Rice crumbs and drips fall down a tube through a countertop machine's base and must be caught in something that staff pull out at the front and rinse, 800 a year. It slides in a fixed channel 49 mm wide inside, 52 mm outside and 155.5 mm long; measured from the channel's floor and front edge, the ceiling is 16.5 mm up, and the tube, 25 mm in bore, ends 17 mm up, 74 mm back and 9 mm left of the middle. In front of the channel the way out leads under the lip of the machine's front plate, 15 mm up. A separate face plate 52 mm wide and a knob with an M3 thread go on its front, on the centre line 8.5 mm up.

Shallow room and nightly rinsing point to a folded tray of 1.5 mm stainless 304. It is laser-cut and bent up on four sides, and needs welds only at its corners.

The tray is 48.2 mm wide, which leaves 0.4 mm on each side in the channel, and 14.5 mm high, which leaves 2 mm under the ceiling and 0.5 mm under the front plate's lip. Inside it measures about 45 × 152 × 13 mm, or 89 cm³, and the whole bore of the tube lies over it.

The front wall widens to 52 mm. It cannot enter the 49 mm channel, so it is the stop when the drawer is pushed home. A 3 mm hole in it takes a self-clinching stud for the face plate and the knob.

The walls meet within 0.2 mm at each corner, and the corners are welded watertight. Plain folded corners, open by about 3 mm at the back where the bends meet, keep most crumbs in, but water runs out: all four gaps reach down to the floor, and the channel, open at both ends, lets the drips on to the counter. Closed, the tray holds 38 cm³ even below the stud's hole. The front corners are welded from inside, since a bead outside, behind the widened wall, would hold the drawer off its stop. All four are ground flush inside and out, so that they rinse clean and still slide.

The part in CadQuery (millimetres):

```python
"""Crumb drawer, pushed home in the machine: X is width from the middle, Y runs back from the machine's front face, Z is up from the table.
The channel's front edge lies at Y = 34.5 and its floor at Z = 7.5."""

import cadquery as cq

FOOT_H = 24
THIN = 1.5

DRAWER_HALF, DRAWER_Y, DRAWER_Z = 26, (33, 190), 6


KNOB_Z = 16


def make_crumb_drawer():
    low, half, top = DRAWER_Z + THIN, DRAWER_HALF - THIN - 0.4, FOOT_H - 2
    length = DRAWER_Y[1] - 2 - DRAWER_Y[0]

    def pan(w):
        """All that lies more than w inside the bent sheet's outer face; walls and bends meet at the corners, which are welded watertight."""
        return (
            cq.Workplane("XY", origin=(0, DRAWER_Y[0] + w, low + w))
            .box(2 * (half - w), length - 2 * w, top - low, centered=(True, False, False))
            .faces("<Z")
            .edges()
            .fillet(2 * THIN - w)
        )

    front = (
        cq.Workplane("XY", origin=(0, DRAWER_Y[0], low + 2 * THIN))
        .box(2 * DRAWER_HALF, THIN, top - low - 2 * THIN, centered=(True, False, False))
        .edges("|Y")
        .fillet(1)
    )
    knob_hole = cq.Workplane("XZ", origin=(0, DRAWER_Y[0], KNOB_Z)).circle(3 / 2).extrude(-THIN)
    return pan(0).union(front).cut(pan(THIN)).cut(knob_hole)


result = make_crumb_drawer()
```
